- Stiffens the carriage of an overhead boom where a post hangs from it, and passes the post's leverage to the carriage's edges.
- The carriage top is 3 mm sheet, 420 mm long in the direction of travel, with a folded flange at each end. This part lies on top of it.
- Datum: mid-length of the carriage, 315 mm from its middle line. x points to the middle line, y along the travel.
- M8 bolts go down into the post at (−30, 0), and through its bracket at (28, ±25).
- On one side of the carriage, a rope lug is bolted with M8 at (20, −114) and (20, −54).
- Load: a cart caught mid-bar puts 40 N on each post, 1,160 mm below. Caught partway out, it puts up to 270 N on one post.
- Wet air with fertiliser.
- 240 a year.

Thin sheet alone would buckle round the post, so the leverage must reach the flanges. A flat S235 plate 400 mm long reaches to within 10 mm of each. It is 90 mm wide and 5 mm thick, with two bolts of its own at y = ±182.

A mid-bar snag gives 40 × 1,160 = 46 N·m. Beside the bracket's bolt hole, where 81 mm of width is left, that makes about 59 MPa. The 270 N case would bring some 400 MPa if the plate worked alone. The sheet below takes a share that I have not counted, but a hard snag off the middle may leave the plate bent. I accept that; it unbolts.

Both plates get the two lug holes, although only one side needs them, so one drawing serves both. All seven holes are 9 mm. Laser cutting makes outline and holes in one go, and zinc plating covers the cut edges.

The part in FreeCAD (millimetres):

```python
"""Doubler. Carries a post's leverage out to the tray's flanges. Both are pierced for the lug."""

import FreeCAD as App
import Part
from FreeCAD import Vector

PLATE = 5
CLEAR = {3: 3.4, 4: 4.5, 6: 6.6, 8: 9, 10: 11}
HOSE_D = 33
HOLDER_Y = -116.5
ELBOW_Y = HOLDER_Y + HOSE_D / 2
PORT = 34
LUG_X = -330
LUG_Y = ELBOW_Y - PORT - PLATE
LUG_BOLT_X = 35
LUG_BOLT_YS = (25, 85)
POST_X = 345
POST_W = 40
DOUBLER_X = 315
DOUBLER_W = 90
DOUBLER_L = 400
DOUBLER_BOLT = 182
BRACKET_BOLT = (38, 25)


def pairs(a, b):
    return [(s * a, b) for s in (1, -1)]


POST_BOLTS = [p for s in (1, -1) for p in pairs(POST_X - POST_W / 2 - BRACKET_BOLT[0], s * BRACKET_BOLT[1])]
DOUBLER_BOLTS = [p for s in (1, -1) for p in pairs(DOUBLER_X, s * DOUBLER_BOLT)]
LUG_BOLTS = [(LUG_X + LUG_BOLT_X, LUG_Y + y) for y in LUG_BOLT_YS]
TRAY_BOLTS = pairs(POST_X, 0) + POST_BOLTS + DOUBLER_BOLTS + LUG_BOLTS

doubler = Part.makeBox(DOUBLER_W, DOUBLER_L, PLATE, Vector(-DOUBLER_W / 2, -DOUBLER_L / 2, 0))
doubler = doubler.makeFillet(5, [e for e in doubler.Edges if abs(e.BoundBox.ZLength - PLATE) < 0.01])
holes = [
    Part.makeCylinder(CLEAR[8] / 2, PLATE, Vector(x + DOUBLER_X, y, 0))
    for x, y in TRAY_BOLTS if x < 0
]
doubler = doubler.cut(holes)

result = doubler
Part.show(result)
```
